We need the roof of a quadcopter's electronics bay, which also carries its battery. From the centreline midway between the rotor rows, y aft, it rests on M3 standoffs at (±14, 19) and (±12.5, 60), and on tapped camera plates with M3 at (±13.75, -88.8) and (±13.75, -54.3).

The 48 mm wide pack lies on a 2 mm pad from y = -49 to 25, and can slide 35 mm aft. A 20 mm strap goes round pack and plate at y = -8 and must not creep. Pack and payload together press down with up to 26 N at full thrust. A 21 mm square GPS module sits on the nose at y = -71.5, with its lead coming from below. The camera's 21 mm barrel tilts up just ahead of it. Two 4.4 mm power leads run under the tail, need tying down near y = 48, and rise behind y = 57.5. Make it light; 600 a year.

The longest span is the 73 mm between the rear camera-plate screws and the first standoffs, right under the pack. In 2 mm 7075-T6, about 14 mm of width is left beside the slots. With all 26 N at mid-span, 26 x 73 / 4 / 9.3 gives 51 MPa, a tenth of yield.

It is milled from flat sheet, with inside corners of 2 mm or more for a 4 mm cutter. The edges step in to a 34 mm waist, 22 mm long, which keeps the strap from creeping. The screws at y = 19 lie under the pack, so they alone are countersunk.

The nose is a floor for the GPS module, with a window for its lead and a notch in front for the lens barrel. At the tail, two 5.5 mm rails give the cable ties something to hold, and a 15 mm wide notch lets the power leads turn upward. Slots in the middle save weight.

The model, in CadQuery:

```python
"""Top plate. Its nose is the GPS module's floor. The strap lies in its waist, or behind the middle standoffs when the pack is set aft; the power leads rise in its tail notch"""

import math
import cadquery as cq

PLATE_T = 2
M3_CLEAR = 3.2
M3_SINK = 6.72
MID_POST = (14, 19)
TAIL_POST = (12.5, 60)
CAGE_X, CAGE_T = 11, 5.5
CAGE_SCREW_X = CAGE_X + CAGE_T / 2
CAGE_TOP_Y = (-88.8, -54.3)  # the camera plates' upper screws, which hold this plate
ROOF_FRONT, ROOF_NOTCH = -92, -87.2  # the top plate's front edge, and its notch for the lens
GPS_Y = sum(CAGE_TOP_Y) / 2
GPS_PLUG_Y = 7
STRAP_Y = -8
STRAP_W = 20
RAIL_X = 9
RAIL_W = 5.5
TAIL_NOTCH = 57.5  # the leads stay under the top plate as far as this


def outline(corners):
    """A closed outline of lines and arcs through corners (x, y, radius)."""
    spots = [cq.Vector(x, y, 0) for x, y, _ in corners]
    path = cq.Workplane("XY")
    for k, (at, (_, _, radius)) in enumerate(zip(spots, corners)):
        back, on = (spots[k - 1] - at).normalized(), (spots[(k + 1) % len(spots)] - at).normalized()
        half = math.acos(back.dot(on)) / 2
        reach = radius / math.tan(half)
        start, end = at + back * reach, at + on * reach
        middle = at + (back + on).normalized() * (radius / math.sin(half) - radius)
        path = path.lineTo(start.x, start.y) if k else path.moveTo(start.x, start.y)
        path = path.threePointArc((middle.x, middle.y), (end.x, end.y))
    return path.close()


def both_sides(half):
    """Corners of a shape that is symmetric about x = 0."""
    return half + [(-x, y, r) for x, y, r in reversed(half) if x]


def pairs(*spots):
    return [(side * x, y) for x, y in spots for side in (1, -1)]


CAGE_TOPS = pairs(*[(CAGE_SCREW_X, y) for y in CAGE_TOP_Y])

TOP_WAIST = 17

side, rail, strap = CAGE_X + CAGE_T, RAIL_X + RAIL_W, (STRAP_Y - STRAP_W / 2 - 1, STRAP_Y + STRAP_W / 2 + 1)
half = [(7.2, ROOF_NOTCH, 2), (10.5, ROOF_FRONT, 1), (side, ROOF_FRONT, 1), (side, -45, 6), (19.5, -38, 6), (19.5, strap[0] - 4, 2), (TOP_WAIST, strap[0], 2), (TOP_WAIST, strap[1], 2),
        (19.5, strap[1] + 4, 2), (19, 23, 8), (rail, 32, 12), (rail, 53, 4), (16.5, 56.5, 3), (16.5, 64, 3.5), (8, 64, 1.5), (7.5, TAIL_NOTCH, 3)]
slots = [[(way * x, y, 2) for x, y in corners] for way in (1, -1) for corners in ([(2, -48), (12, -43), (12, -23), (2, -27)], [(2, -22.5), (12, -18.5), (12, 2), (2, 6)])]
gps_lead = both_sides([(10, GPS_Y + GPS_PLUG_Y - 2.8, 2), (9, -53, 2)])
windows = slots + [gps_lead, both_sides([(10, 10.5, 2), (8.5, 26, 2)]), both_sides([(RAIL_X, 30.5, 3), (RAIL_X, 53.5, 3)])]

plate = outline(both_sides(half)).extrude(PLATE_T)
for window in windows:
    plate = plate.cut(outline(window).extrude(PLATE_T))

result = (
    plate.faces(">Z").workplane(origin=(0, 0, PLATE_T))
    .pushPoints(pairs(TAIL_POST) + CAGE_TOPS).hole(M3_CLEAR)
    .pushPoints(pairs(MID_POST)).cskHole(M3_CLEAR, M3_SINK, 90)
)
```
